This part carries the room-air fan of a wall-hung cooler and comes off with it for service. Heights are from the unit's underside, x from its centre line, depths from its rear face.

- Fan: 135 mm frame, 130 mm throat, holes 119.5 mm square, 0.6 kg, centred at height 296, front face at depth 144. A guard goes before it.
- Condenser flanges: depth 144, 2.7 mm pilot holes at x = ±119, heights 408 and 445. Their lower edge is at 400.
- Drawer front: depth 140, top at 219, M4 threads at x = 23 and 103, height 190.
- Cover: inner face at depth 152, with a 10 mm thick foam frame round the fan, opening 228 x 140. Roof foam, 6 mm thick, hangs to height 453 at depths 141.5 to 151.5. Squeeze both 25 to 40%. The cover slides on from the front, then settles.
- Capacitor screw at x = -98, height 211; M4 earth stud at x = -106, height 300.

Yearly need: 3,000.

Everything here bolts to flat faces at two depths, so I fold one 1 mm sheet of galvanised steel. Laser and brake need no tool of their own at 3,000 a year, and bare zinc gives the earth stud its contact.

The sheet lies on the condenser flanges. Its front is then at depth 145, which leaves the 10 mm foam 7 mm: a 30% squeeze. The opening is 130 mm, like the fan's throat, so it takes nothing from the flow.

At the bottom a tab 100 mm wide steps back 4 mm to the drawer front. Its holes are 5.5 mm for M4 screws, because the folds scatter.

The top edge folds forward and down at 45°. Its crest sinks 2 mm into the roof foam, and the arriving foam meets a slope instead of a cut edge.

The fan weighs only 6 N, but a thin sheet with a large hole is limp. Side flanges 12 mm deep stiffen it, ending 2 mm clear of drawer front and condenser.

The part in OpenSCAD (millimetres):

```openscad
// Fan plate.

$fn = 96;

SHEET = 1;
M4_HOLE = 4.5;
SCREW_HOLE = 4;
PILOT = 2.7;
FLOAT_HOLE = 5.5;
SIDES = [-1, 1];
HEIGHT = 460;
COLD_X = 63;
PLENUM_X = 111;
CASING_TOP = HEIGHT - 5.2;
DUCT_Y = -60;
DUCT_FOOT = 243;
PLATE_X = 128;
PLATE_Y = -144;
PLATE_RAMP = 5.3;
DECK_Z = 180;
BOX_Y = -139;
HOOD_Y = BOX_Y + 4;
HOOD_SLOPE = 20;
HOOD_KNEE = DUCT_FOOT - (DUCT_Y - HOOD_Y) * tan(HOOD_SLOPE);
OUTER_FAN = [135, 38, 119.5, 130];  // frame, depth, hole pitch, throat
OUTER_FAN_Z = 296;
FRONT_SCREWS = [for (s = SIDES) [COLD_X + s * 40, DECK_Z + 10]];
CONDENSER_FOOT = 400;
CONDENSER_SCREWS = [[-23, 408], [-23, 445]];
PLATE_SCREWS = [for (s = SIDES, p = CONDENSER_SCREWS) [s * (PLENUM_X + 8), p[1]]];
PLATE_STUD = [-106, PLATE_Y, 300];
CAPACITOR_X = -98;
CAPACITOR_Z = 211;

function square(pitch, u = 0, v = 0) =
    [for (s = SIDES, t = SIDES) [u + s * pitch / 2, v + t * pitch / 2]];

function heading(a, b) = atan2(b[1] - a[1], b[0] - a[0]);
function along(angle) = [cos(angle), sin(angle)];
function left(angle) = [-sin(angle), cos(angle)];

// One face of a folded strip, at a distance to the left of the corners.
function face(corners, distance, t, r) =
    let (last = len(corners) - 1,
         ways = [for (i = [0 : last - 1]) heading(corners[i], corners[i + 1])])
    [
        corners[0] + distance * left(ways[0]),
        for (i = [1 : last - 1])
            let (turn = ways[i] - ways[i - 1],
                 reach = turn > 0 ? r + t : -r,  // bend centre, to the left of the corners
                 setback = reach * tan(turn / 2),
                 centre = corners[i] - setback * along(ways[i - 1]) + reach * left(ways[i - 1]),
                 steps = ceil($fn * abs(turn) / 360))
            for (j = [0 : steps])
                centre + (distance - reach) * left(ways[i - 1] + turn * j / steps),
        corners[last] + distance * left(ways[last - 1])
    ];

// A folded strip, its metal to the left of the corners.
module bent(corners, start, end, t = SHEET, radius = SHEET) {
    near = face(corners, 0, t, radius);
    far = face(corners, t, t, radius);
    translate([0, 0, start])
        linear_extrude(end - start)
            polygon(concat(near, [for (i = [len(far) - 1 : -1 : 0]) far[i]]));
}

// Holes through the plate, at [x, z] places.
module holes(places, d) {
    for (p = places)
        translate([p[0], front, p[1]])
            rotate([90, 0, 0])
                cylinder(d = d, h = 20, center = true);
}

x = PLATE_X;
front = PLATE_Y - SHEET;
knee = DECK_Z + 23;
crest = CASING_TOP + 0.6;
foot = BOX_Y - 2 * SHEET;

difference() {
    union() {
        // Front sheet and its ramped top lip
        rotate([90, 0, 90])
            bent([[front - PLATE_RAMP, crest - PLATE_RAMP], [front, crest], [front, knee + 2]],
                 2 * SHEET - x, x - 2 * SHEET);
        // Stepped foot
        rotate([90, 0, 90])
            bent([[front, knee + 6], [front, knee], [foot, knee - 6], [foot, DECK_Z + 3]],
                 FRONT_SCREWS[0][0] - 10, FRONT_SCREWS[1][0] + 10);
        // Side flanges
        bent([[-x, front + 12], [-x, front], [x, front], [x, front + 12]],
             HOOD_KNEE + 5, CONDENSER_FOOT - 2);
    }
    holes([[0, OUTER_FAN_Z]], OUTER_FAN[3], $fn = 288);
    holes(square(OUTER_FAN[2], 0, OUTER_FAN_Z), M4_HOLE);
    holes(FRONT_SCREWS, FLOAT_HOLE);
    holes(PLATE_SCREWS, SCREW_HOLE);
    holes([[CAPACITOR_X, CAPACITOR_Z]], PILOT);
    holes([[PLATE_STUD[0], PLATE_STUD[2]]], 4);
}
```
